Behind a window in an AGV's rear cover, service staff reach the main breaker and a brake-release socket. This part is the recessed panel round them. 300 a year; visible, indoors.

Datum: centre of the window, on the cover's outer face.

- Window: 110 × 64 mm, corner radius 10, in a 3 mm ABS wall. The part is fixed from inside.
- Breaker: stands on the frame, not on this part. Its centre is 17 mm left, its front, 57 × 44, lies 19 mm behind the face, and its rocker, 45 × 22, ends 14 mm behind the face. A finger must reach it.
- Socket: 32 mm right of centre, carried by this part. It has an M19 thread, a 22 mm head, 7 mm high, and a 24 mm nut behind, and must sit below the cover's face.
- The cover lifts straight up past the breaker, so around the breaker nothing may reach deeper than 12 mm.

One small dish a vehicle does not pay for a mould, so it is printed in PA12 powder, then smoothed and painted to match the cover.

Depth is the tight dimension. The floor lies 8 mm behind the face and is 3 mm thick, so its back is at 11 mm and lifts past the breaker with about 3 mm to spare. The sides slope, from 106 × 60 at the mouth to 98 × 52 at the floor, which gives fingers more room.

The breaker shows through an opening 53 × 40, 4 mm smaller than its front each way. That leaves the rocker free and hides the edges from straight behind. The breaker's front lies 8 mm behind the floor's back, though, so staff who look down on it see its lower edge. The socket has a 19.2 mm hole; 13 mm of floor remains between the two openings. Its nut clamps on the flat 3 mm floor.

The rim fits the window with 0.3 mm all round. Behind the wall a flange 124 × 78 and 2.5 thick gives a 7 mm band for adhesive.

CAD program (build123d, mm):

```python
"""Service pod."""

from build123d import *

PLAY = 0.3  # the gap round the printed piece
WALL = 3
PANEL_WINDOW = (110, 64, 10)
PANEL_DEPTH = 8
PANEL_PITCH = 136
PANEL_YS = SERVICE_Y, CHARGE_Y, REAR_STOP_Y = -PANEL_PITCH, 0, PANEL_PITCH
BREAKER_Y = -153
BREAKER_POLE = 19
BREAKER_H = 44
RELEASE_Y = -104
BREAKER_W = 3 * BREAKER_POLE
BUTTON_HOLE = 19.2


def circles(d, points):
    with BuildSketch(mode=Mode.PRIVATE) as sketch:
        with Locations(*points):
            Circle(d / 2)
    return sketch.sketch


def rear_pod():
    """A dish so shallow that the cover lifts off past the breaker behind it."""
    w, h, r = PANEL_WINDOW
    with BuildPart(mode=Mode.PRIVATE) as pod:
        with BuildSketch():
            RectangleRounded(w - 2 * PLAY, h - 2 * PLAY, r)
        extrude(amount=-PANEL_DEPTH - WALL)
        with BuildSketch(Plane.XY.offset(-WALL)):  # gluing flange
            RectangleRounded(w + 14, h + 14, r)
        extrude(amount=-2.5)
        for z, less in ((0, 4), (-PANEL_DEPTH, 12)):
            with BuildSketch(Plane.XY.offset(z)):
                RectangleRounded(w - less, h - less, r - less / 2)
        loft(mode=Mode.SUBTRACT)
    return pod.part


with BuildPart() as pod:
    add(rear_pod())
    with BuildSketch():
        with Locations((BREAKER_Y - SERVICE_Y, 0)):
            RectangleRounded(BREAKER_W - 4, BREAKER_H - 4, 3)
        add(circles(BUTTON_HOLE, [(RELEASE_Y - SERVICE_Y, 0)]))
    extrude(amount=-PANEL_DEPTH - WALL, mode=Mode.SUBTRACT)

result = pod.part
```
